An oven chamber's back plate carries eight spacers, four on each face. Those in front hold the fan's baffle; those behind steady the chamber against a cool steel wall.

- Datum: the face of the back plate on which the spacer stands, and the axis of its screw.
- Baffle and cool wall: each lies 51 mm from that face.
- Screws: M4, entering from the far side of baffle or wall. The spacer must provide the thread, since nobody can reach behind it.
- The rear screws have a 5.5 mm shoulder that must seat on the thread's part, so that the wall can slide.
- Rear room: a 44 mm hole through the insulation, centred 8 mm to one side of the screw.
- Load: the 2 kg baffle, so 5 N each, across the screw.
- Heat: 300 °C at the plate and about 25 °C at the wall; each spacer should pass less than 2 W.
- Moist air, up to 300 °C.
- Yearly need: 12,000, all alike.

A spacer between hot and cool sheet should have little metal along its length. I fold a Z from 1 mm 304, 20 mm wide. With 16 W/m·K over roughly 50 mm it passes 16 × 20×10⁻⁶ × 275/0.05 = 1.8 W. The same strip in mild steel, at about 50 W/m·K, would pass over 5 W.

The foot points away from the screw's pad, so a welding electrode can reach it with the pad already folded. Pad and foot together span 32 mm. That is centred 8 mm beside the screw, and the corners lie 19 mm from that centre, inside the insulation's 22 mm radius.

The pad's outer face is 51 mm from the back plate. Its 6 mm hole takes the pilot of an M4 weld nut and lets the 5.5 mm shoulder through to seat on it.

Under the baffle's weight the leg bends across its 20 mm width: 5 × 51/67 = 4 MPa. All eight are the same piece, and 12,000 a year justify a progressive die.

The model, in CadQuery:

```python
"""Standoff."""

import cadquery as cq

T = 1
BEND = 2
WELD_NUT = {4: (6, 9, 3.5), 5: (7, 10, 4), 8: (10.5, 14, 6.5)}  # DIN 929 by thread: hole, across flats, height
STANDOFF = 51

bracket = (
    cq.Workplane("XZ")
    .moveTo(-8, STANDOFF)
    .lineTo(10 - BEND, STANDOFF)
    .tangentArcPoint((10, STANDOFF - BEND), relative=False)
    .lineTo(10, BEND)
    .tangentArcPoint((9 + BEND, T), relative=False)
    .lineTo(24, T)
    .lineTo(24, 0)
    .lineTo(9 + BEND, 0)
    .tangentArcPoint((9, BEND), relative=False)
    .lineTo(9, STANDOFF - BEND)
    .tangentArcPoint((10 - BEND, STANDOFF - T), relative=False)
    .lineTo(-8, STANDOFF - T)
    .close()
    .extrude(10, both=True)
)

result = (
    bracket.faces(">Z")
    .workplane(origin=(0, 0, STANDOFF))
    .hole(WELD_NUT[4][0])
)
```
